This part covers a mower blade that sweeps 550 mm, and carries the 29 kg power unit above it. Take the blade's axis and the power unit's seat as datum, in mm across and rearward: the cutting plane is 97 below the seat. The unit bolts down with M8 at (±155, −85) and (±155, 265). Four lifting hangers, 8 thick with 30 long tabs, stand at (±222, −164) and (±222, 136). A belt runs just above, from a 125 pulley on the axis to an 80 one 229 behind, and must be changed from below. A 2 mm cover closes the way to it from below, on six M6 bolts at (±100, −70), (±100, 85) and (±100, 240). Behind the blade a rolled 3 mm steel wall, 283 in radius round the axis, is welded underneath from side to side and reaches 100 below the seat. A 22 exhaust pipe comes through at (114, −175). Rubber skirts hang at front and rear on eleven M6 screws each, 50 apart and 17 below the seat. Side plates stand 592 apart. Stones strike it from inside; 1,000 a year.

The deck is a guard and a carrier at once, so I bend one 3 mm S235 sheet into a shallow pan, 570 mm wide and 646 mm long. That leaves 11 mm to each side plate and 7 mm between blade and side wall.

The sides are 100 mm deep and end 3 mm below the cutting plane, so they stop a stone that the blade throws out level. The front and rear lips are only 31 mm deep: enough for the skirt screws, while tall grass still gets in under the rubber. Both end 66 mm above the cutting plane, so behind the blade it is the welded wall that stops the stones. In front only the rubber does, and that needs a thrown-object test before the mower is sold. All four folds stiffen the top under the power unit.

An opening 180 mm wide, from 76 mm ahead of the axis to 275 mm behind it, gives access to both pulleys. Six 8.7 mm holes beside it take the M6 clinch nuts for its cover, which keeps stones off the belt. Slots of 8.3 x 30.3 mm locate the hangers for welding. The exhaust hole is 32 mm, which keeps 5 mm round the hot pipe.

CAD program (build123d, mm):

```python
"""Deck. Origin: on its top face, over the blade's axis."""

import math
from build123d import *

SIDES = (1, -1)  # left, right
CLEAR = {3: 3.4, 4: 4.5, 5: 5.5, 6: 6.6, 8: 9, 10: 11, 12: 13}  # clearance holes


def polar(radius, angle, centre=(0, 0)):
    return (centre[0] + radius * math.cos(math.radians(angle)), centre[1] + radius * math.sin(math.radians(angle)))


HALF = 300
CLINCH = {5: (6.4, 8.7, 2), 6: (8.7, 11, 4)}  # clinch nuts: hole, body, height
THICK = 8
PIVOTS_Y = (126, 426)
PIVOT_Z = 299
PIVOT_D = 16
SLEEVE_L = 37
BUSH_FLANGE = 1
HUB_L = 26
SHIM = (PIVOT_D, 22, 1.5)  # shim ring DIN 988 of the deck's lift: bore, outside, thickness
HUB_X = HALF - SLEEVE_L - BUSH_FLANGE - SHIM[2] - 0.5
CRANK_T = 6
CRANK_X = HUB_X - HUB_L - CRANK_T  # its inner face
ARM = 130
ARM_ANGLE = 16
LINK_FLOAT = 1.25
LINK_X = CRANK_X - LINK_FLOAT - BUSH_FLANGE - THICK  # inner face of hangers and tie rods
HANGER_PINS = [polar(ARM, ARM_ANGLE, (y, PIVOT_Z)) for y in PIVOTS_Y]
HANGER_TAB = 30
TAB_PLAY = 0.3
DECK_HALF, DECK_T, DECK_Y, DECK_TOP, DECK_H, DECK_LIP = 285, 3, (82, 728), 234, 100, 31
DECK_SIDE_HOLE, DECK_SIDE_HOLE_D = (108, 208), 8
SKIRT_SCREWS = 11
SKIRT_PITCH = 50
SKIRT_SCREW_Z = DECK_TOP - 17
SKIRT_SCREWS_X = [SKIRT_PITCH * (k - SKIRT_SCREWS // 2) for k in range(SKIRT_SCREWS)]
BLADE_Y = 415
TAIL_PIPE_AT = (114, -175)
TAIL_PIPE_D = 22
TAIL_PIPE_GAP = 5
HATCH_HALF = 90
HATCH_FRONT = -76
HATCH_R = 275
HATCH_LAP = 20
HATCH_BOLTS = [(s * (HATCH_HALF + HATCH_LAP / 2), y) for s in SIDES for y in (-70, 85, 240)]
RISER_BOLT_X = 155
RISER_BOLTS_Y = (330, 680)


def across(x, y, z, way=1, angle=None):
    """A place whose z points along x, or against it; its y points up, or its x at that angle from y toward z."""
    return Plane((x, y, z), (0, way, 0) if angle is None else (0, *polar(1, angle)), (way, 0, 0)).location


def along(x, y, z, way=1):
    """A place whose z points along y, or against it; its y points up."""
    return Plane((x, y, z), (-way, 0, 0), (0, way, 0)).location


def corner(sketch, point):
    return sketch.vertices().sort_by_distance((*point, 0))[0]


def rounded(points, radius):
    """A polygon with round corners: one radius, or one for each corner."""
    radii = radius if isinstance(radius, (list, tuple)) else [radius] * len(points)
    area = sum(a[0] * b[1] - b[0] * a[1] for a, b in zip(points, points[1:] + points[:1]))
    with BuildSketch() as outline:
        Polygon(*(points if area > 0 else points[::-1]), align=None)
        for point, r in zip(points, radii):
            if r:
                fillet(corner(outline, point), r)
    return outline.sketch


def bent(points, t, r):
    """The section of a bent sheet: the points run along one face, the metal lies to their left, r is the inner radius."""
    ways = [(Vector(b) - Vector(a)).normalized() for a, b in zip(points, points[1:])]
    lefts = [Vector(-w.Y, w.X) for w in ways]
    mitres = [lefts[0], *((a + b) / (1 + a.dot(b)) for a, b in zip(lefts, lefts[1:])), lefts[-1]]
    other = [(p[0] + t * m.X, p[1] + t * m.Y) for p, m in zip(points, mitres)]
    near = [r + t if a.cross(b).Z > 0 else r for a, b in zip(ways, ways[1:])]
    return rounded(list(points) + other[::-1], [0, *near, 0, 0, *(2 * r + t - v for v in near[::-1]), 0])


def hatch_outline(half, front, r):
    with BuildSketch() as outline:
        with Locations((0, front)):
            Rectangle(2 * half, r - front + 10, align=(Align.CENTER, Align.MIN))
        Circle(r, mode=Mode.INTERSECT)
        fillet(outline.vertices().filter_by(lambda v: abs(v.X) > half - 1), 10)
    return outline.sketch


front, rear, bend = DECK_Y[0] - BLADE_Y, DECK_Y[1] - BLADE_Y, 2 * DECK_T
with BuildPart() as deck:
    with BuildSketch(Plane.XZ.offset(bend - rear)):
        add(bent([(DECK_HALF, -DECK_H), (DECK_HALF, 0), (-DECK_HALF, 0), (-DECK_HALF, -DECK_H)], DECK_T, DECK_T))
    extrude(amount=rear - front - 2 * bend)
    fillet(deck.edges().filter_by(Axis.X).group_by(Axis.Z)[0], 10)
    with BuildSketch(Plane.YZ):
        add(bent([(rear, -DECK_LIP), (rear, 0), (front, 0), (front, -DECK_LIP)], DECK_T, DECK_T))
    extrude(amount=DECK_HALF - bend, both=True)
    extrude(hatch_outline(HATCH_HALF, HATCH_FRONT, HATCH_R), amount=DECK_T, both=True, mode=Mode.SUBTRACT)
    with Locations(*HATCH_BOLTS):
        Hole(CLINCH[6][0] / 2)
    with Locations(*[(s * RISER_BOLT_X, y - BLADE_Y) for s in SIDES for y in RISER_BOLTS_Y]):
        Hole(CLEAR[8] / 2)
    with Locations(TAIL_PIPE_AT):
        Hole(TAIL_PIPE_D / 2 + TAIL_PIPE_GAP)
    with Locations(*[(s * (LINK_X + THICK / 2), y - BLADE_Y) for s in SIDES for y, z in HANGER_PINS]):
        Box(THICK + TAB_PLAY, HANGER_TAB + TAB_PLAY, 2 * DECK_T, mode=Mode.SUBTRACT)
    with Locations(across(0, DECK_SIDE_HOLE[0] - BLADE_Y, DECK_SIDE_HOLE[1] - DECK_TOP)):
        Cylinder(DECK_SIDE_HOLE_D / 2, 2 * DECK_HALF, mode=Mode.SUBTRACT)
    with Locations(*[along(x, y, SKIRT_SCREW_Z - DECK_TOP) for x in SKIRT_SCREWS_X for y in (front, rear)]):
        Cylinder(CLEAR[6] / 2, 4 * DECK_T, mode=Mode.SUBTRACT)

result = deck.part
```
